Each of a robot vacuum's two wheel gearboxes needs a lid that also carries the wheel axle and one end of the gearbox's swing pivot. Datum: motor axis at x = 0, joint face at z = 0, outward positive, mm. The case's rim follows circles of radius 15.5, 18 and 14 at x = 0, 18 and 45, with screw lugs at (-17, 0) and (35, ±16.4). The 2 mm motor shaft ends at z = 1.8. A 2 mm gear pin at x = 18 ends at z = 1.2 and wants support. The zinc axle at x = 45 tapers from 5.64 at its shoulder, z = -4.4, to 5.46 at the wheel's seat, z = 5.8; its inner end turns in the case at z = -13.7. The wheel's centre is at z = 11.9 and carries up to 7.5 N at 78 rpm. The pivot turns in a fixed 8.2 bore from z = 2.1 to 5.4. Dust and hair surround it; 100,000 a year.

Two plain bearings in one piece point to acetal, which runs on zinc with a little grease. The lid is a moulded plate of 1.8 mm that follows the case's outline, with clearance holes for three 2.2 mm screws.

The axle runs in a tube 9 mm across and 9.75 mm long, which reaches both into the case and out toward the wheel. The overhang past it is then only 6.4 mm. The load at its mouth is 7.5 x 25.6 / 19.2 = 10 N, or 0.2 MPa averaged over the bore. The bore's draft follows the axle's taper, so the clearance stays between 0.15 and 0.19 mm.

The pivot is an 8 mm stub, 4.4 mm long. It is hollow, which keeps its wall at 1.8 mm and gives the motor shaft's end room. The gear pin enters a blind hole 1.4 mm deep under a small boss, so no dust gets in there.

CAD program (build123d, mm):

```python
"""Gearbox lid. Here z counts outward from the outside of the case's back, so the joint face lies at z = CASE_H = 14.6."""

import math
from build123d import *

DRAFT, LEAD_IN = 0.6, 0.3
CLEAR = {2.2: 2.5, 2.9: 3.2}
END_PLAY = 0.15
WHEEL_W = 14
TRACK = 187
MODULE = 0.5
PINION = 12
WHEEL_GEARS = (60, 40, 44)
GEAR_X = [sum(MODULE * (PINION + z) / 2 for z in WHEEL_GEARS[:k]) for k in range(4)]
ARM = GEAR_X[3]
ARM_Y = 67
CASE_WALL, CASE_H = 1.8, 14.6
CASE_LOBES = [(0, 15.5), (GEAR_X[1], 18), (ARM, 14)]
CASE_LUGS, LUG_D = [(-17, 0), (35, 16.4), (35, -16.4)], 5.2
LAYERS = [(10.8, 13.8), (7, 10.2), (2.2, 6.4)]  # the faces of the three wheels
GEAR_PINS = [(CASE_WALL, 14), (-1.6, 12)]  # foot and length
TRUNNION_D = 8
AXLE_D = 5.6
AXLE_SHOULDER = LAYERS[1][1]
WHEEL_AT = TRACK / 2 - WHEEL_W / 2 - ARM_Y
PIN_D = 2  # ISO 2338


def polar(r, angle, about=(0, 0)):
    return about[0] + r * math.cos(math.radians(angle)), about[1] + r * math.sin(math.radians(angle))


def discs(d, *points):
    with BuildSketch() as s:
        with Locations(*[p[:2] for p in points or [(0, 0)]]):
            Circle(d / 2)
    return s.sketch


def poly(*points):
    """A closed outline; a third number rounds that corner."""
    if sum(a[0] * b[1] - b[0] * a[1] for a, b in zip(points, points[1:] + points[:1])) < 0:
        points = points[::-1]
    with BuildSketch() as s:
        Polygon(*[p[:2] for p in points], align=None)
        for x, y, radius in (p for p in points if len(p) == 3):
            fillet(s.vertices().sort_by_distance((x, y, 0))[0], radius)
    return s.sketch


def belt(lobes, inset=0):
    """The outline round a row of circles (x, radius) on the x axis."""
    with BuildSketch() as s:
        with Locations(*[(x, 0) for x, _ in lobes[:1]]):
            Circle(lobes[0][1] - inset)
        for (xa, ra), (xb, rb) in zip(lobes, lobes[1:]):
            a = math.degrees(math.acos((ra - rb) / (xb - xa)))
            Polygon(polar(ra - inset, -a, (xa, 0)), polar(rb - inset, -a, (xb, 0)), polar(rb - inset, a, (xb, 0)), polar(ra - inset, a, (xa, 0)), align=None)
            with Locations((xb, 0)):
                Circle(rb - inset)
    return s.sketch


def rise(sketch, z0, z1, draft=DRAFT, mode=Mode.ADD):
    """Extrudes a plan from z0 up or down to z1; it narrows toward z1."""
    extrude(Pos(Z=z0) * sketch, amount=z1 - z0, taper=draft, mode=mode)


def cut(sketch, z0, z1, draft=DRAFT):
    rise(sketch, z0, z1, draft, Mode.SUBTRACT)


def bore(d, z0, z1, *points, draft=0):
    """Holes from z0 to z1, with a lead-in at z0."""
    r, lead, taper = d / 2, math.copysign(LEAD_IN, z1 - z0), abs(z1 - z0) * math.tan(math.radians(draft))
    hole = revolve_section(poly((0, z0), (r + LEAD_IN, z0), (r, z0 + lead), (r - taper, z1), (0, z1)))
    add([Pos(*p[:2]) * hole for p in points or [(0, 0)]], mode=Mode.SUBTRACT)


def revolve_section(sketch):
    with BuildPart() as solid:
        turn(sketch)
    return solid.part


def turn(sketch, at=(0, 0), mode=Mode.ADD):
    """Revolves a half section (r, z) about the upright through at."""
    revolve((Pos(*at) * (Plane.XZ * sketch)).faces(), Axis((*at, 0), (0, 0, 1)), mode=mode)


top = CASE_H + CASE_WALL
with BuildPart() as lid:
    rise(belt(CASE_LOBES), CASE_H, top, 0)
    rise(discs(LUG_D, *CASE_LUGS), CASE_H, top, 0)
    rise(discs(TRUNNION_D + 0.05), top, top + 4.4)
    rise(discs(4.6, (GEAR_X[1], 0)), top, top + 0.8, 0)
    rise(discs(9, (ARM, 0)), top, WHEEL_AT + 0.6, 0)
    rise(discs(9, (ARM, 0)), CASE_H, AXLE_SHOULDER + END_PLAY)
    cut(discs(4.4), CASE_H, top + 3)
    bore(PIN_D + 0.04, CASE_H, sum(GEAR_PINS[0]) + 0.2, (GEAR_X[1], 0))
    bore(AXLE_D + 0.22, AXLE_SHOULDER + END_PLAY, WHEEL_AT + 1, (ARM, 0), draft=DRAFT)
    cut(discs(CLEAR[2.2], *CASE_LUGS), CASE_H, top, 0)

result = lid.part
```
